- Roof of the flat suction duct between a robot vacuum's dust bin and its fan.
- Datum: fan axis, at the rim of the duct's walls; x toward the bin, y sideways, z up, in mm.
- Duct, inside: rounded about the axis with radius 20, straight to x 36, then widening to y -47 and +59 at x 80, and open at x 100. It is 8 deep. Its ABS walls are 1.8 thick at the rim.
- At x 98 to 100 the duct ends in a flange, y -51 to 63. A foam gasket sits on its face and reaches 4 above the rim; this part must back that strip.
- The joint is permanent and airtight.
- Suction up to 2 kPa. Ribs of the robot's shell hang at z 8.
- 100,000 a year, clean air.

A duct only 8 mm deep must not lose height when suction pulls its roof down. The widest strip spans 106 mm. With welded edges, 1.8 mm of ABS sags there by 0.002 × 106⁴ / (384 × 2300 × 0.49) = 0.6 mm, which I accept.

The plate follows the outside of the duct's walls, so it rests on their full 1.8 mm, and it is welded on. A tongue under it, 1.2 mm deep and 1.3 thick, fits just inside the walls and locates it for welding. It stops before the open end and leaves that free.

The joint must be airtight, and an ultrasonic weld doesn't seal reliably where plate and rim meet flat on flat. So the plate's underside has a ridge, 0.4 mm high, 0.8 wide at its root and 0.1 at its tip, along the middle of the walls' rim as far as x 100, which melts and fills the joint. The welding horn is stepped, so that it also presses on the lip above the ridge's last 2 mm.

At the bin's end an upright lip, 2 mm thick and 4 high, continues the duct's flange. It backs the gasket's upper strip and also stiffens the free edge, which has no wall under it. It stays 4 mm below the shell's ribs. The part is injection moulded and gated at its round end, away from the sealing face.

The model, in CadQuery:

```python
"""Duct cover."""

import math

import cadquery as cq

THIN = 1.8  # thickness of the plate
DRAFT = 0.6
DUCT_HALF = 53
MOUTH_X = 64
BOOT_L = 8
INLET_T = 2
FAN_AT = (-26, -6)
EYE_R = 13
DUCT_X = MOUTH_X + BOOT_L + INLET_T
DUCT_END = DUCT_X - FAN_AT[0]

middle = -FAN_AT[1]


def duct_outline(grow, end):
    neck = EYE_R + 7 + grow
    return (
        cq.Workplane("XY")
        .moveTo(0, neck)
        .threePointArc((-neck, 0), (0, -neck))
        .lineTo(36 - grow / 3, -neck)
        .lineTo(80 - grow / 3, middle - DUCT_HALF - grow)
        .lineTo(end, middle - DUCT_HALF - grow)
        .lineTo(end, middle + DUCT_HALF + grow)
        .lineTo(80 - grow / 3, middle + DUCT_HALF + grow)
        .lineTo(36 - grow / 3, neck)
        .close()
    )


def wall_line(grow, side, inset):
    """One side of the duct's outline, from the round end to the mouth, moved in by inset."""
    neck = EYE_R + 7 + grow
    far = DUCT_HALF + grow + side * middle
    shift = inset * math.tan(math.atan2(far - neck, 80 - 36) / 2) - grow / 3
    return [
        (0, side * (neck - inset)),
        (36 + shift, side * (neck - inset)),
        (80 + shift, side * (far - inset)),
        (DUCT_END, side * (far - inset)),
    ]


def polygon_face(points):
    return cq.Face.makeFromWires(cq.Wire.makePolygon(points, close=True))


def ridge_arm(side, height, lean):
    """The ridge along one side wall, with sloping flanks."""
    base, tip = [
        [
            cq.Vector(x, y, z)
            for x, y in wall_line(1.4, side, inset) + wall_line(0.6, side, -inset)[::-1]
        ]
        for z, inset in ((0, 0), (-height, lean))
    ]
    faces = [polygon_face(base), polygon_face(tip)]
    for i in range(len(base)):
        j = (i + 1) % len(base)
        faces.append(polygon_face([base[i], base[j], tip[j], tip[i]]))
    return cq.Workplane(obj=cq.Solid.makeSolid(cq.Shell.makeShell(faces)))


cover = duct_outline(1.9, DUCT_END - 0.5).extrude(THIN)
cover = cover.union(
    cq.Workplane("XY")
    .center(DUCT_END - 1, middle)
    .rect(2, 2 * (DUCT_HALF + 4))
    .extrude(4, taper=DRAFT)
)

# tongue that locates it
tongue = (
    duct_outline(-0.1, DUCT_END)
    .extrude(-1.2)
    .cut(duct_outline(-1.4, DUCT_END + 1).extrude(-1.2))
    .intersect(cq.Workplane("XY").box(114, 140, 2, centered=False).translate((-30, -70, -2)))
)
cover = cover.union(tongue)

# A ridge along the middle of the walls' rim, which melts in welding and seals the joint; its tip is 0.1 wide
height = 0.4
lean = height * math.tan(math.radians(41))
outer, inner = EYE_R + 7 + 1.4, EYE_R + 7 + 0.6
ridge_bend = (
    cq.Workplane("YZ")
    .polyline([(inner, 0), (outer, 0), (outer - lean, -height), (inner + lean, -height)])
    .close()
    .revolve(180, (0, 0, 0), (0, 1, 0))
)
ridge = ridge_bend.union(ridge_arm(1, height, lean)).union(ridge_arm(-1, height, lean))
cover = cover.union(ridge)

result = cover
```
